Pairs of these plates pass the push and pull of a hand lever to the blades of a switch.
- Pivot centres 56.2 mm apart.
- First pivot: a 6 mm pin through a 3 mm crank, with one plate on each side of the crank. The pin is 20 mm from the axis of a 14 mm shaft, which the plate must clear.
- Second pivot: an oiled bush of 13.2 mm, with 1.9 mm of width for each plate between its collar and the next part.
- If the blades stick, each plate sees 0.5 kN in either direction.
- Free turning for 2,000 operations with no side bending.
- 40,000 a year; indoor air.

The 1.9 mm slot on the bush suggests 1.5 mm sheet, which leaves 0.4 mm for free running. Mild steel DC01 is enough, blanked and pierced in one stroke, tumbled and zinc plated.

The outline is a plain slot shape with 9 mm end radii. The large hole decides that radius: at 13.4 mm it leaves 2.3 mm of steel each side, about the least that pierces cleanly in this sheet. Those two webs carry the pull: 500 / (2 x 2.3 x 1.5) = 72 MPa. At the other end the plate stays at least 3.4 mm clear of the shaft.

Pushing is the other risk for a thin strip. At 18 mm wide and 56.2 mm long it would buckle at about 3.3 kN, over six times the load. Both holes are 0.2 mm larger than their pivots.

The model, in FreeCAD:

```python
"""Link."""

import math

import FreeCAD as App
import Part
from FreeCAD import Vector

MIDDLE_ROW = 34
SHAFT_Y = 76
SHAFT_Z = 56
BASE_H = 13
BLOCK_H = 44
BED_DEPTH = 3
BED_Z = BASE_H + BLOCK_H - BED_DEPTH
COPPER_T = 4
POST_Z = BED_Z + COPPER_T
HINGE_H = 33
CLIP_OFFSET = 15  # from the middle row up to the blades' hinge
HINGE_Y, HINGE_Z = MIDDLE_ROW + CLIP_OFFSET, POST_Z + HINGE_H
BAR_ALONG = 29
BAR_OUT = 20
BAR_Y, BAR_Z = HINGE_Y + BAR_ALONG, HINGE_Z + BAR_OUT
BUSH_D = 13.2
CRANK_R, CRANK_ANGLE = 20, math.radians(5)  # with the switch closed; open, the crank stands 12 degrees past dead centre
LINK_T = 1.5
LINK_EYE_R = 9
PIN_PLAY = 0.2
PIN_D = 6
PIN = CRANK_R * complex(math.cos(CRANK_ANGLE), math.sin(CRANK_ANGLE))  # from the shaft, as y + iz
PIN_Y, PIN_Z = SHAFT_Y + PIN.real, SHAFT_Z + PIN.imag
LINK = complex(BAR_Y - PIN_Y, BAR_Z - PIN_Z)
LINK_L = abs(LINK)

a = Vector(0, -LINK_EYE_R, 0)
b = Vector(LINK_L, -LINK_EYE_R, 0)
c = Vector(LINK_L, LINK_EYE_R, 0)
d = Vector(0, LINK_EYE_R, 0)
outline = Part.Wire([
    Part.LineSegment(a, b).toShape(),
    Part.Arc(b, Vector(LINK_L + LINK_EYE_R, 0, 0), c).toShape(),
    Part.LineSegment(c, d).toShape(),
    Part.Arc(d, Vector(-LINK_EYE_R, 0, 0), a).toShape(),
])
link = Part.Face(outline).extrude(Vector(0, 0, LINK_T))

pin_hole = Part.makeCylinder((PIN_D + PIN_PLAY) / 2, LINK_T + 2, Vector(0, 0, -1))
bush_hole = Part.makeCylinder((BUSH_D + PIN_PLAY) / 2, LINK_T + 2, Vector(LINK_L, 0, -1))
link = link.cut(pin_hole).cut(bush_hole)

result = link
Part.show(result)
```
